A fairing on a drone's arm is held at its root by an M5 thumb screw with a 20 mm head. The thread behind it can be up to 1.5 mm out of place, so the fairing's hole is 9 mm wide. We need a small plate between head and fairing that spans this hole and looks tidy.

With the screw's axis as datum, the fairing's end is 14 mm away along the arm. Its surface is round, about 88 mm in radius, and narrows slightly toward the far end. The seam between the fairing's two halves runs 12 mm from the axis, and the plate may cross it.

The screw is tightened by hand, to roughly 500 N. The plate lives outdoors in rain and sun and has the aircraft's green colour. 160 a year.

The plate must spread the screw's force onto the fairing round a 9 mm hole, wherever the screw ends up in it. I make it 26 mm square. With a centred screw it stays 1 mm inside the fairing's end and overlaps the hole by 8.5 mm on every side; with the thread 1.5 mm out, 7 mm of overlap is left.

A flat plate would rock on the curve. The underside is therefore hollowed to the fairing's own shape, taper and seam included. Over 13 mm the surface falls away by about 1 mm, so the plate is 2 mm thick at the screw and 3 mm at the two edges along the arm. The top stays flat for the screw's head.

That fitted underside is easy to print in PA12 and needs no tool. Paint gives the colour and keeps sunlight off the nylon. The hole is 5.5 mm, and the corners are rounded to 2 mm.

The model, in CadQuery:

```python
"""Lock plate."""

import math
import cadquery as cq

FAIRING_L = 1226
FAIRING_ROOT = 88
FAIRING_TIP = 49.5
FAIRING_DRAFT = 2
LOCK_AT, LOCK_TILT = 14, 10  # thumb screw: from the fairing's root, degrees above its seam
LOCK_PLATE = 26
LOCK_PLATE_T = 2
CLEAR = {3: 3.2, 4: 4.5, 5: 5.5, 6: 6.6, 8: 9, 10: 11}


def fairing_width(x):
    """Half width of the fairing, x from its root."""
    return FAIRING_ROOT + (FAIRING_TIP - FAIRING_ROOT) * x / FAIRING_L


def lens(x):
    """The fairing's section: two arcs that meet at the seam with draft."""
    half = fairing_width(x)
    drop = half * math.tan(math.radians(FAIRING_DRAFT))
    radius = math.hypot(half, drop)
    return (
        cq.Workplane("YZ", origin=(x, 0, 0))
        .moveTo(half, 0)
        .threePointArc((0, radius - drop), (-half, 0))
        .threePointArc((0, drop - radius), (half, 0))
        .close()
        .val()
    )


def fairing_body(start, end):
    return cq.Solid.makeLoft([lens(start), lens(end)], True)


def lock_plane():
    """Where the thumb screw meets the fairing, x from the fairing's root; z points out."""
    drop = fairing_width(LOCK_AT) * math.tan(math.radians(FAIRING_DRAFT))
    radius = math.hypot(fairing_width(LOCK_AT), drop)
    taper = math.degrees(math.atan2(FAIRING_ROOT - FAIRING_TIP, FAIRING_L))
    return cq.Location((LOCK_AT, 0, -drop), (1, 0, 0), LOCK_TILT - 90) * cq.Location((0, 0, radius), (0, 1, 0), taper)


def make_lock_plate():
    """The square catch at an arm's root: it lies on the fairing's curve and bridges the wide hole under the thumb screw."""
    fairing = fairing_body(-LOCK_PLATE, 2 * LOCK_PLATE).moved(lock_plane().inverse)
    return (
        cq.Workplane("XY")
        .box(LOCK_PLATE, LOCK_PLATE, 2 * LOCK_PLATE_T)
        .edges("|Z")
        .fillet(LOCK_PLATE_T)
        .faces(">Z")
        .workplane()
        .hole(CLEAR[5])
        .cut(cq.Workplane(obj=fairing))
    )


result = make_lock_plate()
```
